This plate is the floor of a camera quadcopter's electronics bay and joins its four arms; 400 are needed a year. Measured from the craft's centre with the nose toward -y, it takes M3 screws for six standoffs at (±17, -59), (±18, -5.5) and (±13.3, 81), and two M3 screws for each arm at (±38.1, ±25.8) and (±27.3, ±17.7), the arms being 14 mm wide, lying underneath at 36.7° to the cross axis, with their motors at (±77, ±54.8). Circuit boards stand on M3 screws, which enter from below with 5.7 mm heads, on a 30.5 mm square centred at (0, 22.5), with a 20 mm square of M2 holes for other boards; a cable tie passes at (±10.2, 64). Each motor pushes up with 43 N in a hard landing, and the boards and a video transmitter shed up to 36 W into the top face in bursts. Mass matters.

The plate has to be stiff, light and a good heat path, so it is milled from 3 mm aluminium 7075-T6. Four ears, 15 mm wide, reach out over the arms. If an ear alone took the landing load at the inner screw, it would see 43 × 62 = 2,670 N mm on a net section of 11.8 × 3 mm, or 150 MPa against 500. Radii of 7 and 10 mm blend the ears into the body.

Four pockets in the underside go 2 mm deep and save about 21 g. They leave a 1 mm floor with ribs between, whose strength in a hard landing is to be tested, and stop short of the standoff screws' heads. The top face stays flat for the thermal pads.

The board screws' heads sit in 6.5 mm seats, 1 mm deep. The two rear seats would just touch the tail's edge and leave a feather of metal, so they run out through it.

CAD program (build123d, mm):

```python
"""Bottom plate."""

from math import cos, radians, sin, tan
from build123d import *

MOTOR_X, MOTOR_Y = 77, 54.8  # 189 mm diagonal
BOTTOM_T = 3
M3_CLEAR = 3.2
FRONT_POST, MID_POST, REAR_POST = (17, -59), (18, -5.5), (13.3, 81)
STACK_Y, STACK_PITCH, SMALL_STACK_PITCH, SMALL_STACK_HOLE = 22.5, 30.5, 20, 2.2
ARM_ANGLE = 36.7
ARM_SCREWS = (48.5, 62)  # from the motor
NOSE_Y, TAIL_Y, BODY_HALF, TAIL_HALF, WAIST_HALF = -63.5, 85.5, 21.5, 18.5, 23.5
EAR_END, EAR_W, CORNER_R, BLEND_R, EAR_ROOT_R = 43, 15, 4.5, 10, 7
POCKET_DEPTH, POCKET_R = 2, 3.5  # four pockets in the underside save the metal's weight
POCKET_SIDES = [[(10, -60.5), (15, -55.5), (15, -26.5)], [(14.5, -24.5), (14.5, 3)], [(8, 5), (15, 14), (15, 31), (8, 40)], [(15, 42.5), (15, 74), (7, 82.5)]]
HEAD_SEAT_D, HEAD_SEAT_DEPTH = 6.5, 1  # for the stack screws
HEAD_SEAT_RUN = 4  # the rear seats run out through the tail's edges
TIE_Y = 64
TIE_X = 10.2


def both(x, y):
    """A place and its mirror image on the craft's other side."""
    return [(x, y), (-x, y)]


def polar(r, angle, about=(0, 0)):
    return (about[0] + r * cos(radians(angle)), about[1] + r * sin(radians(angle)))


def on_arm(back, aside=0):
    """A place on the rear left arm: so far back from its motor, and so far to its rear side."""
    return polar(aside, ARM_ANGLE + 90, polar(-back, ARM_ANGLE, (MOTOR_X, MOTOR_Y)))


def four(x, y):
    return both(x, y) + both(x, -y)


def rounded(corners):
    """A sketch through corners (x, y, radius)."""
    with BuildSketch() as sketch:
        with BuildLine():
            FilletPolyline(*[c[:2] for c in corners], radius=[c[2] for c in corners], close=True)
        make_face()
    return sketch.sketch


def mirrored(side):
    return side + [(-x, y, r) for x, y, r in reversed(side)]


def meet(back, aside, x=None, y=None):
    """Where the arm's edge, so far aside of its axis, crosses a line of that x or y."""
    px, py = on_arm(back, aside)
    return (x, py + (x - px) * tan(radians(ARM_ANGLE))) if y is None else (px + (y - py) / tan(radians(ARM_ANGLE)), y)


def fore(corner):
    return (corner[0], -corner[1], *corner[2:])


POSTS = both(*FRONT_POST) + both(*MID_POST) + both(*REAR_POST)
ARM_HOLES = [p for back in ARM_SCREWS for p in four(*on_arm(back))]
STACK = [(x, STACK_Y + y) for x, y in four(STACK_PITCH / 2, STACK_PITCH / 2)]
SMALL_STACK = [(x, STACK_Y + y) for x, y in four(SMALL_STACK_PITCH / 2, SMALL_STACK_PITCH / 2)]


def bottom_pockets():
    return [rounded(mirrored([(x, y, POCKET_R) for x, y in side])) for side in POCKET_SIDES]


half = EAR_W / 2
ear = [(*meet(EAR_END, -half, x=WAIST_HALF), BLEND_R), (*on_arm(EAR_END, -half), CORNER_R), (*on_arm(EAR_END, half), CORNER_R)]
side = [(BODY_HALF, NOSE_Y, CORNER_R), (*fore(meet(EAR_END, half, x=BODY_HALF)), EAR_ROOT_R), *[fore(c) for c in reversed(ear)],
        *ear, (*meet(EAR_END, half, x=TAIL_HALF), EAR_ROOT_R), (TAIL_HALF, TAIL_Y, CORNER_R)]
with BuildPart() as plate:
    extrude(rounded(mirrored(side)), BOTTOM_T)
    with Locations(*POSTS, *ARM_HOLES, *STACK, *both(TIE_X, TIE_Y)):
        Hole(M3_CLEAR / 2)
    with Locations(*SMALL_STACK):
        Hole(SMALL_STACK_HOLE / 2)
    for pocket in bottom_pockets():
        extrude(pocket, POCKET_DEPTH, (0, 0, 1), mode=Mode.SUBTRACT)
    with BuildSketch():
        with Locations(*STACK):
            Circle(HEAD_SEAT_D / 2)
        with Locations(*both(STACK_PITCH / 2 + HEAD_SEAT_RUN / 2, STACK_Y + STACK_PITCH / 2)):
            Rectangle(HEAD_SEAT_RUN, HEAD_SEAT_D)
    extrude(amount=HEAD_SEAT_DEPTH, mode=Mode.SUBTRACT)

result = plate.part
```
